- Joins a reducer to the inner link of a robot arm. It is dropped in from above. Heights are from the lower bearing's underside.
- Lower end at −13: takes a switch cam on an M6 screw and two 3 mm dowels, 6.2 mm off axis at 0° and 150°.
- M20x1 nut below 0. It clamps a 25 mm bore bearing (0–15) and 25 mm bore sleeves and pulley bearings up to 105.
- Link: 40 mm clamp bore, 105–234. A set screw fixes its angle, its tip 18.5 mm off axis at 90°, height 161.
- Oil seal, 45 mm lip, 240.5–247.5.
- Tapered bearing, 45 mm bore, 252–272.
- Reducer cup: seat at 289, 26 mm spigot, eight M8 on a 40 mm circle. Oil must reach its inside.
- Torque 150 N m peak, at most 430 N m at a stop.
- 400 a year.

All but the reducer cup has to slide on from below, so the diameters grow upward: M20x1, 24.98, 39.98, 44.9 and 45.03 mm, then a 54 mm flange for the reducer cup. The step at 105 is the shoulder against which the nut clamps its stack.

I turn it from 42CrMo4 and grind the seats. At 430 N m the 40 mm seat sees 16 · 430 / (π · 0.04³) = 34 MPa, so the sizes follow bearings and stiffness.

The link's seat passes the 45 mm seal lip without touching. An 18° ramp then spreads the lip onto its land. That land is 0.1 mm under size, so the upper bearing's ring passes it freely before it is pressed on. It can't be much smaller: the seal wants a shaft to h11, at most 0.16 mm under size, and a land 0.2 mm under size would miss that by 0.04 mm.

A flat 1.5 mm deep takes the set screw. The flange has eight M8 threads, and a 6 mm hole down the spigot meets a 3 mm cross hole to let oil into the cup. The two dowel holes in the lower end are reamed.

The model, in CadQuery:

```python
"""Shoulder shaft. A z size is a height in the robot: the lower bearing's underside, the brief's zero, is at z = 339."""

import math
import cadquery as cq

UP = (0, 0, 1)
DOWN = (0, 0, -1)
WEST = (-1, 0, 0)
PITCH = {6: 1, 8: 1.25}


def polar(r, angle, *z):
    return (r * math.cos(math.radians(angle)), r * math.sin(math.radians(angle)), *z)


def circle_of(pcd, count, z, first=0):
    return [polar(pcd / 2, first + 360 * k / count, z) for k in range(count)]


LEAD_IN = 0.5
DRIVE = 0.03
SLIDE = 0.02
CUP_Z, BOSS_D, SPIGOT, CUP_PCD, CUP_BOLT = 628, 52, 26, 40, 8
CUP_BOLTS = 8  # class 12.9: oiled, they hold 480 N m, more than the 430 at a stop
UPPER_BORE, UPPER_WIDTH = 45, 20
LOWER_BORE = 25
SHOULDER_UPPER = 591
SHOULDER_LOWER = 339
SEAL_BORE = 45
SEAL_LAND, SEAL_RAMP = 0.1, (4, 18)  # a land is this much under size, so that the cone passes it, yet within the seal's h11; its DIN 3760 lead-in, on the diameter and in degrees
NUT_THREAD = 20
RELIEF_D = 18.4
SHAFT_START = 326

LINK_TOP = 573
ROOT_HUB_BOTTOM = 442
ROOT_SEAT = 40
ROOT_LEDGE = ROOT_HUB_BOTTOM + 2
FLAT_Z = 500
SHAFT_FLAT_DEPTH, SHAFT_FLAT_WIDTH = 1.5, 16
CAM_PIN, CAM_PIN_SPOTS = (3, 8), [polar(6.2, a, SHAFT_START) for a in (0, 150)]


def spun(points):
    """Revolves a half section of (radius, z)."""
    return cq.Workplane("XZ").polyline(points).close().revolve(360, (0, 0), (0, 1))


def drill(body, spots, way, d, depth, mouth=None, length=0):
    """Drills pointed holes, each opened out to the mouth's diameter over the given length."""
    tool = spun([(0, -0.4), (d / 2, -0.4), (d / 2, depth), (0, depth + 0.3 * d)])
    if mouth:
        tool = tool.union(cq.Workplane("XY", origin=(0, 0, -0.4)).circle(mouth / 2).extrude(length + 0.4))
    for spot in spots:
        body = body.cut(cq.Workplane(obj=tool.val().moved(cq.Plane(origin=spot, normal=way).location)))
    return body


# Up from the nut: a sliding seat for all that the nut clamps, the link's seat, the seal's land, the cone's seat, and the flange for the cup.
# The link's seat, with its flat, is well under the seal's lip, and passes it without touching.
nut_r = NUT_THREAD / 2
lower_r = (LOWER_BORE - SLIDE) / 2
link_r = (ROOT_SEAT - SLIDE) / 2
land_r = (SEAL_BORE - SEAL_LAND) / 2
ramp_r = (SEAL_BORE - SEAL_RAMP[0]) / 2
ramp_length = (land_r - ramp_r) / math.tan(math.radians(SEAL_RAMP[1]))
upper_r = (UPPER_BORE + DRIVE) / 2
flange_r = BOSS_D / 2 + 1
spigot_r = (SPIGOT - SLIDE) / 2
flange_z = SHOULDER_UPPER + UPPER_WIDTH
top = CUP_Z + 3

shaft = spun([
    (0, SHAFT_START),
    (nut_r - LEAD_IN, SHAFT_START),
    (nut_r, SHAFT_START + LEAD_IN),
    (nut_r, SHOULDER_LOWER),
    (RELIEF_D / 2, SHOULDER_LOWER),
    (RELIEF_D / 2, SHOULDER_LOWER + 2),
    (lower_r - LEAD_IN, SHOULDER_LOWER + 2),
    (lower_r, SHOULDER_LOWER + 2 + LEAD_IN),
    (lower_r, ROOT_LEDGE),
    (link_r - LEAD_IN, ROOT_LEDGE),
    (link_r, ROOT_LEDGE + LEAD_IN),
    (link_r, LINK_TOP + 1),
    (ramp_r, LINK_TOP + 1),
    (land_r, LINK_TOP + 1 + ramp_length),
    (land_r, SHOULDER_UPPER - 1),
    (upper_r, SHOULDER_UPPER - 1 + upper_r - land_r),
    (upper_r, flange_z),
    (flange_r - LEAD_IN, flange_z),
    (flange_r, flange_z + LEAD_IN),
    (flange_r, CUP_Z - LEAD_IN),
    (flange_r - LEAD_IN, CUP_Z),
    (spigot_r, CUP_Z),
    (spigot_r, top - LEAD_IN),
    (spigot_r - LEAD_IN, top),
    (0, top),
])

# flat for the link's set screw
flat = (
    cq.Workplane("XY", origin=(0, ROOT_SEAT / 2 - SHAFT_FLAT_DEPTH, FLAT_Z))
    .box(2 * ROOT_SEAT, ROOT_SEAT / 2 + SHAFT_FLAT_DEPTH, SHAFT_FLAT_WIDTH, centered=(True, False, True))
)
shaft = shaft.cut(flat)

# cup screws
length = 1.5 * CUP_BOLT + 0.5
cup_spots = circle_of(CUP_PCD, CUP_BOLTS, CUP_Z, 180 / CUP_BOLTS)
shaft = drill(shaft, cup_spots, DOWN, 6.8, length + 1.5 * PITCH[CUP_BOLT] + 0.1, CUP_BOLT, length)

# oil way: down the spigot and out between two screws, so that the oil stands as high inside the cup as outside
shaft = drill(shaft, [(0, 0, top)], DOWN, 6, 11)
shaft = drill(shaft, [(flange_r, 0, CUP_Z - 6)], WEST, 3, flange_r - 1)

# end screw
shaft = drill(shaft, [(0, 0, SHAFT_START)], UP, 5, 15 + 3 * PITCH[6], 6, 15)

# cam dowels
shaft = drill(shaft, CAM_PIN_SPOTS, UP, CAM_PIN[0] - 0.2, 6, CAM_PIN[0], 6)

result = shaft
```
